Twelve thousand landing legs a year are wanted for a crop-spraying drone. Each stands between two fittings with bores of 22.05 mm, whose end faces are 510 mm apart; the upper one grips the top 52 mm. The leg leans 15° from upright. A fitting for a cross brace slides onto it and is fixed by an M3 screw right through, 155 mm from the lower end, running fore and aft. Self-cutting 2.9 mm screws pin the ends through one wall: 11 mm from the lower end, from the outer side, and 473 mm from it, from the front or back. A hard landing pushes 427 N straight up, 14 mm beyond the lower end. It must be light and stand mud and farm chemicals.

A straight member between two round bores is simply a tube, 22 mm outside. What remains is the wall and the alloy. The worst place is the upper fitting's mouth: the foot lies (458 + 14) x sin 15° = 122 mm to the side of it, so the moment is at most 427 x 122 = 52 N·m, if the brace gives no help. A 1.5 mm wall has a section modulus of 464 mm³, which makes 112 MPa. 6061-T6 yields at more than twice that, and the leg weighs about 130 g.

Drawn tube is sawn to 510 mm, drilled in a jig and anodised black. The brace screw's hole is 3.4 mm through both walls. It runs fore and aft, so it lies where sideways bending hardly stresses the tube. The two pin holes are 2.3 mm, in one wall, for the screws to cut their own thread.

The part in CadQuery (millimetres):

```python
"""Leg."""

import math
import cadquery as cq

M3_HOLE = 3.4
FLOOR_Z = 538
GEAR_D, GEAR_WALL, SPLAY = 22, 1.5, 15
FOAM_D = 48
BRACE_Z = 187
SKID_Z = FOAM_D / 2
TEE_SEAT = 14
TEE_PIN = 25
LOCATOR_HOLES = (2.4, 2.3)
SOCKET_SEAT = 8
SOCKET_EARS = (37, 53)
LEG_SPAN = (FLOOR_Z - SKID_Z) / math.cos(math.radians(SPLAY))
LEG_L = LEG_SPAN - SOCKET_SEAT - TEE_SEAT


def cos(degrees):
    return math.cos(math.radians(degrees))


BRACE_DOWN = (FLOOR_Z - BRACE_Z) / cos(SPLAY)

brace_hole = (
    cq.Workplane("XZ", origin=(0, 0, LEG_SPAN - TEE_SEAT - BRACE_DOWN))
    .circle(M3_HOLE / 2)
    .extrude(GEAR_D, both=True)
)
socket_hole = (
    cq.Workplane("XZ", origin=(0, 0, LEG_SPAN - TEE_SEAT - SOCKET_EARS[0] - 8))
    .circle(LOCATOR_HOLES[1] / 2)
    .extrude(GEAR_D)
)
tee_hole = (
    cq.Workplane("YZ", origin=(0, 0, TEE_PIN - TEE_SEAT))
    .circle(LOCATOR_HOLES[1] / 2)
    .extrude(GEAR_D)
)

tube = (
    cq.Workplane("XY")
    .circle(GEAR_D / 2)
    .circle(GEAR_D / 2 - GEAR_WALL)
    .extrude(LEG_L)
    .cut(brace_hole)
    .cut(socket_hole)
    .cut(tee_hole)
)

result = tube
```
